This part joins a servo motor to the customer's machine and carries its front bearing; 12,000 are needed a year. Measured back from the mounting face on the shaft axis, the machine offers an 80 mm recess for a j6 pilot up to 3 mm long and four M6 screws on a 100 mm circle at 45°; a 17 x 47 x 14 bearing, whose outer ring has bands that grow with heat, starts at 8 mm with space for a 47 x 7 shaft seal ahead of it; and the motor's housing, 88.4 mm square with a 77 mm bore, and with its corners cut back to 27.3 mm from both centre lines, at an 8 mm radius, to clear the M6 heads, starts at 9.9 mm, with 6-32 threads at (23.6, 40.9) and its quarter turns and a 2.5 mm dowel standing out 3 mm at (23.6, -40.9). Potted coils begin at 21.5 mm, but at 27 mm inside radius 29.7. The bearing brings 530 N sideways and 140 N forward, the housing 7.9 N m, and dust must stay out.

One body has to centre the machine, the bearing and the housing on one axis. At 12,000 a year I die cast it in A380, then turn the pilot, bearing seat and spigot, where casting tolerance is too coarse.

- **Bearing:** the seat is 46.98 mm; 530 N over 47 x 14 mm is only 0.8 MPa. A lip 3.6 mm thick takes the forward thrust and also ends the seal's seat. Behind the bearing, a groove takes a retaining ring. The boss stops at 26 mm, 1 mm short of the resin.
- **Housing joint:** a 76.97 mm spigot with an O-ring groove enters the 77 mm bore.
- **Screws:** four edge notches sink the 6-32 heads. They bear at 6.2 mm and, being 3.5 mm high, end 2.7 mm below the mounting face.
- **Casting:** cores from behind leave a 3.5 mm front wall at the corners instead of a solid 9.9 mm flange. The M6 holes are cored with draft, from 7.6 mm at the face to 7.1 mm behind.

The model, in CadQuery:

```python
"""Front shield."""

import math
import cadquery as cq

DRAFT_OUT, DRAFT_IN = 1.5, 3
STOCK = 0.5  # on the faces that are machined
LEAD_IN = 0.5
UNC6_CLEAR = 3.9
DRILL_POINT = 140
DOWEL_L = 8
DOWEL_IN = 5
DOWEL_HOLE = 2.6
DOWEL_DEPTH = DOWEL_L - DOWEL_IN + 0.6
ORING_GROOVE_W = 2
ORING_GROOVE_DEPTH = 1.15
FLANGE, FLANGE_T, FLANGE_R = 89.4, 9.9, 6.5
BOLT_CIRCLE, BOLT_HOLE = 100, 7.6  # IEC 60072 flange FF100, for M6
PILOT_D, PILOT_H, PILOT_IN_R = 80, 2.8, 36.4  # 80 j6
HUB_R, HUB_Z, HUB_STEP_R, HUB_STEP_Z = 26.8, -2.5, 28.7, -1.6
LEDGE_R, LEDGE_Z = 31, 4.3
POCKET_Z = 9.5
PAD_W, PAD_Z, PAD_BLEND = 20.4, 0.5, 0.5
MARK_D, MARK_R, MARK_SPREAD, MARK_DEPTH = 5.4, 32.8, 9.5, 0.2  # ejector marks
SEAL_SEAT_D, SEAL_SEAT_Z, LIP_D = 47, 4.4, 41.5  # for a 17 x 47 x 7 shaft seal, which this version lacks
SCREW_X, SCREW_Y = 23.6, 40.9
NOTCH_R, NOTCH_Z, NOTCH_SLANT, NOTCH_CORNER = 4.1, 6.2, 48, 2.5
FRONT_WEB_Z, FRONT_SPIGOT_Z, FRONT_BOSS_R, FRONT_BOSS_Z = 12.5, 15, 28.2, 26
SPIGOT_IN_R, SPIGOT_PLAY, FRONT_GROOVE_Z = 35, 0.03, 11.5
PAD_CORE_W, CORE_Z, CORE_WALL, BOLT_SEAT_R = 14, 3.5, 2.5, 5.7
FRONT_BEARING, FRONT_BEARING_Z = (17, 47, 14, 25.6, 1), 8  # 6303-2RZ
FRONT_SEAT_D = FRONT_BEARING[1] - 0.02  # N7; the outer ring's polymer bands outgrow the aluminium, and keep it tight to 120 C
RETAINER_GROOVE_D = 49.5
RETAINER_GROOVE_W = 1.85
FRONT_BORE = 77
FRONT_SCREWS = [(SCREW_X, SCREW_Y), (-SCREW_Y, SCREW_X), (-SCREW_X, -SCREW_Y), (SCREW_Y, -SCREW_X)]
FRONT_DOWEL = (SCREW_X, -SCREW_Y)


def tan(degrees):
    return math.tan(math.radians(degrees))


def polar(r, degrees):
    return r * math.cos(math.radians(degrees)), r * math.sin(math.radians(degrees))


def swung(point, degrees):
    return polar(math.hypot(*point[:2]), math.degrees(math.atan2(point[1], point[0])) + degrees)


def outline(corners, plane="XY", z=0):
    """A closed wire through corners (x, y) or (x, y, radius)."""
    points = [cq.Vector(*c[:2]) for c in (corners if area(corners) > 0 else corners[::-1])]
    face = cq.Face.makeFromWires(cq.Wire.makePolygon(points, close=True))
    for x, y, *radius in corners:
        if radius and radius[0]:
            corner = min(face.Vertices(), key=lambda v: math.dist(v.toTuple(), (x, y, 0)))
            face = face.fillet2D(radius[0], [corner])
    return face.outerWire().moved(cq.Plane.named(plane, (0, 0, z)).location)


def area(corners):
    return sum(a[0] * b[1] - b[0] * a[1] for a, b in zip(corners, corners[1:] + corners[:1])) / 2


def both_sides(half):
    """The right half of an outline, completed about the y axis."""
    return half + [(-c[0], *c[1:]) for c in half[::-1]]


def inset(corners, by):
    """The same outline with every side moved inward, and its radii in step."""
    hand, moved = math.copysign(1, area(corners)), []
    for before, here, after in zip(corners[-1:] + corners[:-1], corners, corners[1:] + corners[:1]):
        a, b = (cq.Vector(q[0] - p[0], q[1] - p[1]).normalized() for p, q in ((before, here), (here, after)))
        shift = cq.Vector(-a.y - b.y, a.x + b.x) * (hand * by / (1 + a.dot(b)))
        radius = [max(r - by * hand * math.copysign(1, a.cross(b).z), 0.5) if r else 0 for r in here[2:]]
        moved.append((here[0] + shift.x, here[1] + shift.y, *radius))
    return moved


def turned(corners):
    """Revolves a profile of (r, z) corners about z."""
    return cq.Workplane("XZ").add(outline(corners, "XZ")).toPending().revolve(360, (0, 0, 0), (0, 1, 0))


def drafted(corners, z_wide, z_narrow, degrees, edge=0):
    """An outline at z_wide, narrowing by its draft toward z_narrow, where its edge may be rounded."""
    narrow = inset(corners, abs(z_narrow - z_wide) * tan(degrees))
    body = cq.Workplane(obj=cq.Solid.makeLoft([outline(corners, z=z_wide), outline(narrow, z=z_narrow)], True))
    if edge:
        body = body.faces(">Z" if z_narrow > z_wide else "<Z").edges().fillet(edge)
    return body


def cored(d, z_wide, z_narrow, degrees):
    """The profile of a cored hole."""
    return [(0, z_wide), (d / 2, z_wide), (d / 2 - abs(z_narrow - z_wide) * tan(degrees), z_narrow), (0, z_narrow)]


def blind_hole(d, depth):
    """A drilled hole down from z = 0 with the drill's point."""
    return turned([(0, 0), (d / 2, 0), (d / 2, -depth), (0, -depth - d / 2 / tan(DRILL_POINT / 2))])


def spigot(r, root, tip, groove_z):
    """Corners of a shield's spigot from root to tip, with its O-ring groove and lead-in."""
    floor, far = r - ORING_GROOVE_DEPTH, groove_z + ORING_GROOVE_W
    return [(r, root), (r, groove_z), (floor, groove_z), (floor, far), (r, far), (r, tip - LEAD_IN), (r - LEAD_IN, tip)]


FRONT_PARTING = FLANGE_T + STOCK
FRONT_SPIGOT_R = (FRONT_BORE - SPIGOT_PLAY) / 2
FRONT_BEARING_END = FRONT_BEARING_Z + FRONT_BEARING[2]


def notch_outline(quarter):
    """The notch of one shield screw: square toward the corner, slanted toward the middle."""
    edge, wall, past = FLANGE / 2, SCREW_X + NOTCH_R, 3
    heel = SCREW_Y - NOTCH_R / tan((90 - NOTCH_SLANT) / 2)
    corners = [(wall + 2 * past, edge + past), (wall + 2 * past, edge + 0.7), (wall, edge - 0.1, NOTCH_CORNER), (wall, heel, NOTCH_R), (wall - (edge + past - heel) / tan(NOTCH_SLANT), edge + past)]
    return [(*swung(c, 90 * quarter), *c[2:]) for c in corners]


def front_casting():
    half, lean = FLANGE / 2, tan(DRAFT_IN)
    square = both_sides([(half, half, FLANGE_R), (half, -half, FLANGE_R)])
    pilot_z, seat_r, lip_r = -PILOT_H - STOCK, FRONT_BEARING[1] / 2 - STOCK, LIP_D / 2 - STOCK
    shield = drafted(inset(square, -FRONT_PARTING * tan(DRAFT_OUT)), FRONT_PARTING, -STOCK, DRAFT_OUT)
    for quarter in range(4):
        shield = shield.cut(drafted(notch_outline(quarter), -STOCK, NOTCH_Z, DRAFT_IN, edge=0.5))
    # pilot, spigot and bearing boss
    shield = shield.union(turned([
        (0, HUB_Z), (PILOT_IN_R - 1, HUB_Z), (PILOT_IN_R - 1, pilot_z), (PILOT_D / 2 + 0.4, pilot_z),
        (PILOT_D / 2 + 0.55, -STOCK, 0.6), (PILOT_D / 2 + 1.2, -STOCK), (PILOT_D / 2 + 1.2, 0), (0, 0),
    ]))
    shield = shield.union(turned([
        (0, FLANGE_T), (FRONT_SPIGOT_R + 1.1, FLANGE_T), (FRONT_SPIGOT_R + 1.1, FRONT_PARTING),
        (FRONT_SPIGOT_R + 0.55, FRONT_PARTING, 0.5), (FRONT_SPIGOT_R + 0.35, FRONT_SPIGOT_Z + STOCK),
        (SPIGOT_IN_R + 0.2, FRONT_SPIGOT_Z + STOCK), (SPIGOT_IN_R, FRONT_WEB_Z, 1), (FRONT_BOSS_R, FRONT_WEB_Z, 1),
        (FRONT_BOSS_R - 0.7, FRONT_BOSS_Z + STOCK), (0, FRONT_BOSS_Z + STOCK),
    ]))
    shield = shield.cut(turned([
        (0, pilot_z), (seat_r + 0.1, pilot_z), (seat_r - 0.3, SEAL_SEAT_Z - STOCK, 0.8),
        (lip_r + 0.1, SEAL_SEAT_Z - STOCK), (lip_r - 0.2, FRONT_BEARING_Z + STOCK),
        (seat_r - 0.45, FRONT_BEARING_Z + STOCK, 0.8), (seat_r + 0.25, FRONT_BOSS_Z + STOCK), (0, FRONT_BOSS_Z + STOCK),
    ]))
    # the pocket between hub and pilot, and the four pads that cross it
    shield = shield.cut(turned([
        (HUB_R - 0.05, pilot_z), (PILOT_IN_R, pilot_z), (PILOT_IN_R - (POCKET_Z - pilot_z) * lean, POCKET_Z, 1),
        (LEDGE_R + (POCKET_Z - LEDGE_Z) * lean, POCKET_Z, 1), (LEDGE_R, LEDGE_Z, 0.5),
        (HUB_R + (LEDGE_Z - HUB_Z) * lean, LEDGE_Z, 0.8),
    ]))
    wide = PAD_W / 2 + (FLANGE_T - PAD_Z) * lean
    marks = (
        cq.Workplane(origin=(0, 0, PAD_Z))
        .pushPoints([polar(MARK_R, side * MARK_SPREAD) for side in (1, -1)])
        .circle(MARK_D / 2)
        .extrude(MARK_DEPTH)
    )
    pad = (
        turned([
            (HUB_R - 1, HUB_STEP_Z), (HUB_STEP_R, HUB_STEP_Z, 0.4), (HUB_STEP_R + 0.15, PAD_Z, 0.4),
            (PILOT_IN_R + 1, PAD_Z), (PILOT_IN_R + 1, FLANGE_T), (HUB_R - 1, FLANGE_T),
        ])
        .intersect(drafted([(0, -wide), (half, -wide), (half, wide), (0, wide)], FLANGE_T, HUB_Z, DRAFT_IN))
        .cut(marks)
    )
    inner, outer, side = FRONT_BOSS_R + 1.1, SPIGOT_IN_R - 1.1, math.degrees(PAD_CORE_W / 2 / LEDGE_R)
    pad_core = drafted(
        [(*polar(inner, -side), 1.5), (*polar(outer, -side), 1.5), (outer, 0, 12), (*polar(outer, side), 1.5), (*polar(inner, side), 1.5), (inner + 0.2, 0, 12)],
        FRONT_WEB_Z, CORE_Z, DRAFT_IN, edge=0.8,
    )
    # between spigot, edge and bolt seat
    wall, seat = half - CORE_WALL, polar(BOLT_CIRCLE / 2, 45)[0] - BOLT_SEAT_R
    corner_core = drafted(
        [(35.6, -18.4, 0.95), (wall, -13, 1.5), (wall, seat, 1.5), (seat, seat, BOLT_SEAT_R - 0.4), (seat, 37.5, 1), (22.4, 32.8, 1.2), *[(*polar(41.6, a), FRONT_SPIGOT_R) for a in (34, -2)]],
        FRONT_PARTING, CORE_Z, DRAFT_IN, edge=0.5,
    )
    bolt_hole = turned(cored(BOLT_HOLE, -STOCK, FRONT_PARTING, DRAFT_OUT))
    for angle in (45, 135, 225, 315):
        shield = shield.union(pad.rotate((0, 0, 0), (0, 0, 1), angle))
    for angle in (45, 135, 225, 315):
        shield = shield.cut(pad_core.rotate((0, 0, 0), (0, 0, 1), angle))
    pad_feet = shield.edges().filter(lambda e: abs(e.Center().z - LEDGE_Z) < 0.01 and e.geomType() != "CIRCLE")
    shield = pad_feet.fillet(PAD_BLEND)
    for angle in (0, 90, 180, 270):
        shield = shield.cut(corner_core.rotate((0, 0, 0), (0, 0, 1), angle))
    shield = shield.union(cq.Workplane(obj=cq.Solid.makeCone(3.2, 2.8, FRONT_PARTING - CORE_Z, cq.Vector(*FRONT_DOWEL, CORE_Z))))
    for angle in (45, 135, 225, 315):
        shield = shield.cut(bolt_hole.translate((*polar(BOLT_CIRCLE / 2, angle), 0)))
    return shield


pilot_r, seat_r, far = PILOT_D / 2, FRONT_SEAT_D / 2, FLANGE
groove_r, groove_end = RETAINER_GROOVE_D / 2, FRONT_BEARING_END + RETAINER_GROOVE_W
shield = front_casting()
# mounting face and pilot
shield = shield.cut(turned([
    (LEDGE_R, -PILOT_H), (pilot_r - LEAD_IN, -PILOT_H), (pilot_r, LEAD_IN - PILOT_H), (pilot_r, 0, 0.4),
    (far, 0), (far, -5), (LEDGE_R, -5),
]))
# joint face and spigot
shield = shield.cut(turned([
    (far, FLANGE_T), *spigot(FRONT_SPIGOT_R, FLANGE_T, FRONT_SPIGOT_Z, FRONT_GROOVE_Z), (LEDGE_R, FRONT_SPIGOT_Z),
    (LEDGE_R, FRONT_BOSS_Z), (0, FRONT_BOSS_Z), (0, FRONT_BOSS_Z + 2), (far, FRONT_BOSS_Z + 2),
]))
# seal seat, lip, bearing seat and ring groove
shield = shield.cut(turned([
    (0, HUB_Z), (SEAL_SEAT_D / 2 + LEAD_IN, HUB_Z), (SEAL_SEAT_D / 2, HUB_Z + LEAD_IN), (SEAL_SEAT_D / 2, SEAL_SEAT_Z, 0.4),
    (LIP_D / 2, SEAL_SEAT_Z), (LIP_D / 2, FRONT_BEARING_Z), (seat_r, FRONT_BEARING_Z, 0.4), (seat_r, FRONT_BEARING_END),
    (groove_r, FRONT_BEARING_END), (groove_r, groove_end), (seat_r, groove_end), (seat_r, FRONT_BOSS_Z - LEAD_IN),
    (seat_r + LEAD_IN, FRONT_BOSS_Z), (0, FRONT_BOSS_Z),
]))
for screw in FRONT_SCREWS:
    shield = shield.cut(blind_hole(UNC6_CLEAR, FLANGE_T - NOTCH_Z + 0.3).translate((*screw, FLANGE_T)))
shield = shield.cut(blind_hole(DOWEL_HOLE, DOWEL_DEPTH).translate((*FRONT_DOWEL, FLANGE_T)))

result = shield
```
